This part closes the right side of a small tracked rover's welded hull and carries the right track frame; 25 are needed a year. Measured from the hull's middle and the ground, its outer face lies at x = 170 mm and the hull runs from y = −280 to 280 and z = 54 to 179, with its lower corners cut by 21 mm. A belly sheet wraps the hull's ends and floor, and its edge stops at x = 152; a flat rim lies on top. At y = −243, z = 137 a gearhead with a 40 mm pilot and four M5 threads on a 52 mm circle, at 45°, is clamped through the wall. M8 screws pass at z = 100, y = −42 and 146, between a 28 mm round spacer outside and the 28 mm end of a tie that runs across the hull to the other side wall. The track brings 206 N, 121 mm outboard. Rain and mud reach it.

The wall has to join the belly and pass track loads without being the beam itself. I make it from 3 mm 5052-H32, which bends and welds well, laser-cut and folded.

Five flanges, 18 mm wide, follow the two ends, the two cut corners and the floor. They bring the sheet in to x = 152, where the belly's edge meets them, and they stiffen the panel's rim. Each flange stops 1.3 mm short of the shared corners, so it all but touches its neighbour inside and leaves a groove 2.4 mm wide outside for the weld. Stopping 3.2 mm short would leave gaps 5.9 mm wide outside and 3.6 mm inside, which let mud into the hull. The bends end 3 mm from the corners, so neighbouring ones do not collide; that leaves a three-cornered hole at each, at most 3.2 mm wide inside. Groove and hole are TIG-welded shut at all four corners, over a copper backing bar, before the belly goes on. The top edge stays plain, because the rim lies on it.

The gearhead's hole is 40.2 mm, so the pilot passes freely. Around it are four 5.5 mm holes, and the M8 screws get 9 mm holes. At those two points the sheet is squeezed between 28 mm faces, so the 206 × 0.121 = 25 N m goes across the joint and not into bending the wall.

The flanges have no holes. Nothing on the rover needs one there, and even a 3 mm hole would let rain in.

CAD program (build123d, mm):

```python
"""Hull side right."""

import math
from build123d import *

HULL_X, HULL_Y, HULL_BOTTOM, HULL_TOP = 170, 280, 54, 179
HULL_T, HULL_BEND, HULL_CHAMFER, POST_W = 3, 4, 21, 18
SHEET_T = 2
SHEET_BEND = 2
SPROCKET = (-243, 137)
HULL_SPACERS = [(-42, 100), (146, 100)]
DRIVE_PCD = 52
DRIVE_PILOT = 40
CLEARANCE = {2: 2.4, 2.5: 2.9, 3: 3.4, 4: 4.5, 5: 5.5, 6: 6.6, 8: 9, 12: 13.5}
X = Vector(1, 0, 0)


def polar(radius, degrees, about=(0, 0)):
    return about[0] + radius * math.cos(math.radians(degrees)), about[1] + radius * math.sin(math.radians(degrees))


def outline(*corners):
    """A face through corners (u, v) or (u, v, radius)."""
    points, runs = [Vector(c[0], c[1]) for c in corners], []
    for k, corner in enumerate(corners):
        here = points[k]
        back, on = (points[k - 1] - here).normalized(), (points[(k + 1) % len(points)] - here).normalized()
        radius, half = corner[2] if len(corner) > 2 else 0, math.radians(back.get_angle(on)) / 2
        middle = here + (back + on).normalized() * (radius / math.sin(half) - radius) if radius else None
        runs.append((here + back * radius / math.tan(half), middle, here + on * radius / math.tan(half)))
    return joined(runs)


def joined(arcs):
    """A face from arcs (start, middle, end), with a line from each to the next."""
    edges = []
    for (start, middle, end), following in zip(arcs, arcs[1:] + arcs[:1]):
        if middle is not None:
            edges.append(Edge.make_three_point_arc(start, middle, end))
        if (following[0] - end).length > 1e-6:
            edges.append(Edge.make_line(end, following[0]))
    return Face(Wire(edges))


def mirrored(*corners):
    """Corners of one half, followed by their images across u = 0."""
    return [*corners, *((-c[0], *c[1:]) for c in reversed(corners))]


def facing(way, *points):
    return [Location(Plane(Vector(point), z_dir=way)) for point in points]


def ring(pcd, count, start=0):
    return [polar(pcd / 2, start + 360 * k / count) for k in range(count)]


def on_x(x, points, way=1):
    return facing(X * way, *((x, u, v) for u, v in points))


def bored(places, *steps):
    """Cuts a round hole at each place; its section is (diameter, depth)."""
    section = outline((0, -steps[0][1]), *((d / 2, -depth) for d, depth in steps), (0, -steps[-1][1]))
    with Locations(*places):
        add(Solid.revolve(Plane.XZ * section, 360, Axis.Z), mode=Mode.SUBTRACT)


def hole(places, d, depth):
    bored(places, (d, 0), (d, depth))


def clear(places, thread, depth):
    hole(places, CLEARANCE[thread], depth)


def clipped(points, normal, limit):
    kept = []
    for a, b in zip(points, points[1:] + points[:1]):
        da, db = normal.dot(a) - limit, normal.dot(b) - limit
        kept += [a] * (da <= 0) + ([a + (b - a) * (da / (da - db))] if da * db < 0 else [])
    return kept


class Sheet:
    """A bent sheet: a base facet with its outward normal, and flanges (parent, corners) that each share an edge with an earlier facet.
    The corners lie on the sheet's outside, as if the bends were sharp."""

    def __init__(self, normal, base, *flanges, thickness=SHEET_T, radius=SHEET_BEND, relief=0):
        self.thickness, self.radius, self.relief = thickness, radius, relief
        self.normals, self.bends = [Vector(normal).normalized()], []
        self.facets = [[Vector(p) for p in points] for points in (base, *(points for _, points in flanges))]
        for child, (parent, _) in enumerate(flanges, 1):
            normal, points = self.normals[parent], self.facets[child]
            a, b = (p for p in points if abs(normal.dot(p - self.facets[parent][0])) < 1e-4)
            along = (b - a).normalized()
            out, away = (self.across(self.facets[k], a, along) * way for k, way in ((parent, -1), (child, 1)))
            angle = math.atan2(away.dot(normal), away.dot(out))
            outside = radius + thickness * (angle < 0)
            self.normals.append(normal * math.cos(angle) - out * math.sin(angle))
            self.bends.append(dict(parent=parent, child=child, at=a, along=along, out=out, away=away, angle=angle,
                                   outside=outside, setback=outside * math.tan(abs(angle) / 2)))
        for bend in self.bends:
            for k, way in ((bend["parent"], bend["out"]), (bend["child"], -bend["away"])):
                self.facets[k] = clipped(self.facets[k], way, way.dot(bend["at"]) - bend["setback"])
        for bend in self.bends:
            spans = [[bend["along"].dot(p - bend["at"]) for p in self.facets[k] if abs(way.dot(p - bend["at"]) + bend["setback"]) < 1e-4]
                     for k, way in ((bend["parent"], bend["out"]), (bend["child"], -bend["away"]))]
            bend["span"] = max(map(min, spans)) + relief, min(map(max, spans)) - relief

    @staticmethod
    def across(points, at, along):
        way = sum(points, Vector()) / len(points) - at
        return (way - along * way.dot(along)).normalized()

    def fold(self):
        """Adds the facets and the bends between them to the part."""
        solids = [Solid.extrude(Face(Wire.make_polygon(points)), normal * -self.thickness) for points, normal in zip(self.facets, self.normals)]
        for bend in self.bends:
            normal, way = self.normals[bend["parent"]], math.copysign(1, bend["angle"])
            a, b = (bend["at"] + bend["along"] * s - bend["out"] * bend["setback"] for s in bend["span"])
            edge = Face(Wire.make_polygon([a, b, b - normal * self.thickness, a - normal * self.thickness]))
            solids.append(Solid.revolve(edge, math.degrees(abs(bend["angle"])), Axis(a + normal * way * bend["outside"], bend["out"].cross(normal) * way)))
        add(solids[0].fuse(*solids[1:], tol=1e-4))


HULL_SIZES = dict(thickness=HULL_T, radius=HULL_BEND)
HULL_OUTLINE = mirrored((HULL_Y, HULL_TOP), (HULL_Y, HULL_BOTTOM + HULL_CHAMFER), (HULL_Y - HULL_CHAMFER, HULL_BOTTOM))
DRIVE_SCREWS = ring(DRIVE_PCD, 4, 45)
AT_SPROCKET = [(SPROCKET[0] + u, SPROCKET[1] + v) for u, v in DRIVE_SCREWS]


def hull_side_sheet():
    corners = [Vector(HULL_X, y, z) for y, z in HULL_OUTLINE]
    flanges = []
    for k, (a, b) in enumerate(zip(corners, corners[1:])):
        mitre = (b - a).normalized() * 1.3  # the flanges all but touch inside, and a weld shuts each corner
        a, b = a + mitre * (k > 0), b - mitre * (k < 4)
        flanges.append((0, [a, b, b - X * POST_W, a - X * POST_W]))
    return Sheet(X, corners, *flanges, relief=0.1, **HULL_SIZES)  # the relief keeps neighbouring bends apart


def hull_side():
    hull_side_sheet().fold()
    hole(on_x(HULL_X, [SPROCKET]), DRIVE_PILOT + 0.2, HULL_T)
    clear(on_x(HULL_X, AT_SPROCKET), 5, HULL_T)
    clear(on_x(HULL_X, HULL_SPACERS), 8, HULL_T)


def out(place, travel):
    return Plane(place).z_dir * travel


with BuildPart() as side:
    hull_side()

result = side.part
```
